At the rear of a stepper's stator one insulating piece should line the slots, guide the windings and carry the connector. Zero is the stator's rear face; heights are from the centre line.

Eight slots run from 14.7 to 19 mm out, with 1.4 mm mouths and 4.4 mm pole necks; line them to just under 15 mm deep. Coils are 20 turns of 0.425 mm wire, 0.48 mm over its enamel, needle-wound in place. A 1 mm board, 21 mm wide and from 16.3 to 26.2 mm up, lies 4 mm behind the face, with 1.8 mm holes at ±8 mm, 20 mm up. Its header, 17.5 mm wide, points forward from 22.5 mm up. A housing 25.2 mm wide with 0.8 mm walls covers both, up to 27.15 mm and back to 7 mm, and shares the board's holes. The cap's room is an octagon 38.2 mm across flats, 7.6 mm deep, with an equally deep notch out through its top wall for the connector, 21.8 mm wide and 25.8 mm from 19.3 mm up; screw bosses in four corners come within 4.8 mm of the face. Plugging forces go through this part. 48 V, flame-retardant, 10,000 a year.

Carrying the connector on the insulator saves a bracket and its screws. I mould it in unfilled, flame-retardant PA6, which reaches the ends of the thin slot liners: 14.6 mm long, about 1 mm thick at the root and 0.7 mm at the tip.

Saddles of 0.8 mm and 1 mm flanges hold each coil over its pole. The octagonal rim is 6.2 mm high, but drops to 4 mm under the board and under the four screw bosses, where it would otherwise hit.

From the rim a 1 mm web runs out to the header, with a sill below it and a post on either side, which steady the header sideways when a plug is worked in or out. Two 1.6 mm pegs locate the board and pass through the housing. Their ends are heat-staked to 2.8 mm heads, which hold board and housing without a screw.

CAD program (CadQuery, mm):

```python
"""Rear former."""

from math import cos, radians, sin, tan
import cadquery as cq

FRAME = 42.3
SHEET, STATOR_SHEETS = 0.5, 60
STATOR_W = 42
POLES = 8
SHOE_Y = 14.7
YOKE_Y = 19
NECK_W = 4.4
SLOT_MOUTH = 1.4
STACK_L = STATOR_SHEETS * SHEET
MOULD_DRAFT, MOULD_R, LINER_R = 0.5, 0.4, 0.25
LINER_PLAY, LINER_ROOT, LINER_L = 0.02, 1, STACK_L / 2 - 0.4  # the liner's two faces, from the steel of the slot
FLANGE_T, RIM_T, SADDLE_T = 1, 0.9, 0.8
REAR_FORMER_H = 6.2
COIL_IN_Y, COIL_OUT_Y = SHOE_Y + LINER_ROOT, YOKE_Y - LINER_ROOT
CORE_W = NECK_W + 2 * LINER_ROOT
HOUSING_W = 25.2
HOUSING_TOP_Y = FRAME / 2 + 6
HOUSING_L = 7
HOUSING_WALL = 0.8
CHEEK_Y = STATOR_W / 2 + 1  # the bracket's cheeks leave a notch at each foot of the housing
HEADER_W = 17.5
HEADER_Y = 22.5
BRACKET_H = 4
BRACKET_WALL = 1
BRACKET_PLAY = 0.1
BOARD_W = 21
PEG_X = 8
PEG_Y = 20
PEG_D = 1.6
PEG_HEAD_D, PEG_HEAD_H = 2.8, 0.4  # heat-staked over the housing
PEGS = [(side * PEG_X, PEG_Y) for side in (1, -1)]
ON_FLOOR = (True, True, False)


def turned(point, angle):
    """A point of the plane, turned about the centre line."""
    c, s = cos(radians(angle)), sin(radians(angle))
    return (point[0] * c - point[1] * s, point[0] * s + point[1] * c)


def spun(body, angle):
    """A body, turned about the centre line."""
    return body.rotate((0, 0, 0), (0, 0, 1), angle)


def band(width, low, top, height, z=0):
    """A block that is centred across the motor and runs from one height to another."""
    return cq.Workplane("XY", origin=(0, (low + top) / 2, z)).box(width, top - low, height, centered=ON_FLOOR)


def mouth_edge(y):
    """The point at that height of a pole where the slot's mouth, carried on outward, passes it."""
    half = radians(180 / POLES)
    return (y, (y * sin(half) - SLOT_MOUTH / 2) / cos(half))


def slot_wall(inset):
    """The wall of the slot that is centred on +x, inset from the steel: shoe, neck, yoke, neck, shoe."""
    shoe, neck, yoke = SHOE_Y + inset, NECK_W / 2 + inset, YOKE_Y - inset
    side = [turned(p, -180 / POLES) for p in (mouth_edge(shoe), (shoe, neck), (yoke, neck))]
    return [*side, (yoke / cos(radians(180 / POLES)), 0), *[(x, -y) for x, y in reversed(side)]]


def rim_prism(flat_y, height, taper):
    """A drafted prism with a flat across each pole."""
    corner_d = 2 * flat_y / cos(radians(180 / POLES))
    prism = cq.Workplane("XY").polygon(POLES, corner_d).extrude(height, taper=taper)
    return spun(prism, 180 / POLES)


def former(height):
    outline = [*slot_wall(LINER_PLAY), *reversed(slot_wall(LINER_ROOT))]
    profile = cq.Sketch().polygon([*outline, outline[0]]).vertices().fillet(LINER_R)
    liner = cq.Workplane("XY").placeSketch(profile).extrude(-LINER_L, taper=MOULD_DRAFT)

    ends = [mouth_edge(COIL_IN_Y - FLANGE_T), mouth_edge(COIL_IN_Y)]
    flange = (
        cq.Workplane("XY")
        .polyline([*[(x, -y) for x, y in ends], *reversed(ends)])
        .close()
        .extrude(height, taper=MOULD_DRAFT)
    )
    saddle = (
        cq.Workplane("XY", origin=((COIL_IN_Y + COIL_OUT_Y) / 2, 0, 0))
        .box(COIL_OUT_Y - COIL_IN_Y + FLANGE_T, CORE_W, SADDLE_T, centered=ON_FLOOR)
        .edges("|X and >Z")
        .fillet(MOULD_R)
    )

    body = rim_prism(COIL_OUT_Y + RIM_T, height, MOULD_DRAFT).cut(rim_prism(COIL_OUT_Y, height, -MOULD_DRAFT))
    # on each pole, a flange as wide as the coil, which leaves the needle its lane, and a saddle that the wire is wound over
    pole = flange.union(saddle)
    for i in range(POLES):
        body = body.union(spun(pole, i * 360 / POLES))
    for i in range(POLES):
        body = body.union(spun(liner, (i + 0.5) * 360 / POLES))
    return body


def rear_former_body(peg_top):
    """The rear former with plain pegs that reach to that height."""
    inside_w = HOUSING_W - 2 * (HOUSING_WALL + BRACKET_PLAY)
    sill_top, post_top = HEADER_Y - BRACKET_PLAY, HOUSING_TOP_Y - HOUSING_WALL - BRACKET_PLAY
    window = HEADER_W + 2 * BRACKET_PLAY
    body = former(REAR_FORMER_H)
    # the rim is lower under the board and under the cap's screw bosses
    gap = cq.Workplane("XY", origin=(COIL_OUT_Y, 0, BRACKET_H)).box(
        3 * RIM_T,
        2 * (COIL_OUT_Y + RIM_T) * tan(radians(180 / POLES)) + RIM_T,
        REAR_FORMER_H,
        centered=ON_FLOOR,
    )
    for angle in (45, 90, 135, 225, 315):
        body = body.cut(spun(gap, angle))
    # the bracket: a web out to the sill, and a post on each side of the header
    post_h = BRACKET_H - BRACKET_WALL
    bracket = (
        band(inside_w, CHEEK_Y, post_top, BRACKET_WALL)
        .edges("|Z")
        .fillet(MOULD_R)
        .union(band(BOARD_W, COIL_OUT_Y + RIM_T / 2, sill_top, BRACKET_WALL))
        .union(band(window + 2 * BRACKET_WALL, sill_top - BRACKET_WALL, post_top, post_h, BRACKET_WALL))
        .cut(band(window, sill_top, post_top + 1, BRACKET_H))
    )
    peg_feet = (
        cq.Workplane("XY", origin=(0, 0, BRACKET_WALL))
        .pushPoints(PEGS)
        .rect(PEG_D + BRACKET_WALL / 2, 2 * (PEG_Y - COIL_OUT_Y - RIM_T / 2))
        .extrude(post_h)
    )
    pegs = (
        cq.Workplane("XY", origin=(0, 0, BRACKET_H))
        .pushPoints(PEGS)
        .circle(PEG_D / 2)
        .extrude(peg_top - BRACKET_H)
    )
    return body.union(bracket).union(peg_feet).union(pegs)


peg_heads = (
    cq.Workplane("XY", origin=(0, 0, HOUSING_L))
    .pushPoints(PEGS)
    .circle(PEG_HEAD_D / 2)
    .extrude(PEG_HEAD_H)
)

result = rear_former_body(HOUSING_L).union(peg_heads)
```
